Each wing of a drone plugs into the body and must come off in the field. Your part joins the wing's spar to a socket in the body, 120 a year for left and right. The socket's bore is 30 mm wide fore and aft and 50 mm high, centred 3,376 mm aft of the nose tip, with its mouth 488 mm from the centre plane. Two vertical M10 bolts cross it at 315 and 385 mm.

The spar is a 12 mm upright plate swept back 18°. Its front face starts 3,391 mm aft and 514 mm out, and four M10 screws come through it from behind at 22, 48, 188 and 214 mm along it. In a 9 g turn the wing lifts 4.9 kN, centred 1,000 mm from the centre plane.

The part is a cranked bar: a straight leg for the socket and one at 18° against the spar. I mill it from 7075-T6 plate, because a bent or welded crank would lose strength where bending is highest.

At the mouth the moment is 4.9 kN × 0.512 m = 2.5 kN·m. A section 29.4 by 49.4 mm has a modulus of about 12,000 mm³, so it sees 210 MPa, under half of yield. Those sizes leave 0.3 mm a side in the bore, room to slide and for a thin cast shim. The long edges are chamfered 1.5 mm to clear the bore's corners, and the inner end 3 mm as a lead-in.

The screws sit in two pairs, 166 mm apart, which holds the worst to about 8 kN. They thread into the bar itself, right through. The crank's corners are rounded to 12 mm. Top and bottom are alike, so one part turned over serves the other wing.

The model, in build123d:

```python
"""Spar tongue."""

import math
from build123d import *

CLEAR = {2: 2.4, 3: 3.4, 4: 4.5, 5: 5.5, 6: 6.6, 8: 9, 10: 10.5}  # clearance holes by thread
BOX_X = 3376
SPAR_SWEEP = 18
CRANK_Y = 514
TONGUE_W, TONGUE_H, TONGUE_END, TONGUE_LEG = 29.4, 49.4, 295, 232  # a cast shim takes up what the extruded bore leaves
TONGUE_EDGE = 1.5  # clears the bore's corners and leads in
SPAR_BOLTS = (22, 48, 188, 214)
WING_BOLT_YS = (315, 385)


def tan(degrees):
    return math.tan(math.radians(degrees))


AFT = Rot(0, 90, 0)
SPAR = Pos(BOX_X + TONGUE_W / 2, CRANK_Y) * Rot(0, 0, -SPAR_SWEEP)
TONGUE_TAPS = [SPAR * Pos(0, s) * AFT for s in SPAR_BOLTS]

front, rear = BOX_X - TONGUE_W / 2, BOX_X + TONGUE_W / 2
outer = [tuple((SPAR * Pos(u, TONGUE_LEG)).position)[:2] for u in (0, -TONGUE_W)]
with BuildPart() as tongue:
    with BuildSketch() as plan:
        Polygon((front, TONGUE_END), (rear, TONGUE_END), (rear, CRANK_Y), *outer, (front, CRANK_Y + TONGUE_W * tan(SPAR_SWEEP / 2)), align=None)
        fillet(plan.vertices().filter_by_position(Axis.Y, CRANK_Y - 1, CRANK_Y + 9), 12)
        chamfer(plan.vertices().group_by(Axis.Y)[0], 3)  # lead-in
    extrude(amount=TONGUE_H / 2, both=True)
    chamfer(tongue.faces().filter_by(Plane.XY).edges(), TONGUE_EDGE)
    with Locations(*((BOX_X, y) for y in WING_BOLT_YS)):
        Hole(CLEAR[10] / 2)
    with Locations(*TONGUE_TAPS):
        Hole(5, TONGUE_W + 1)

result = tongue.part
```
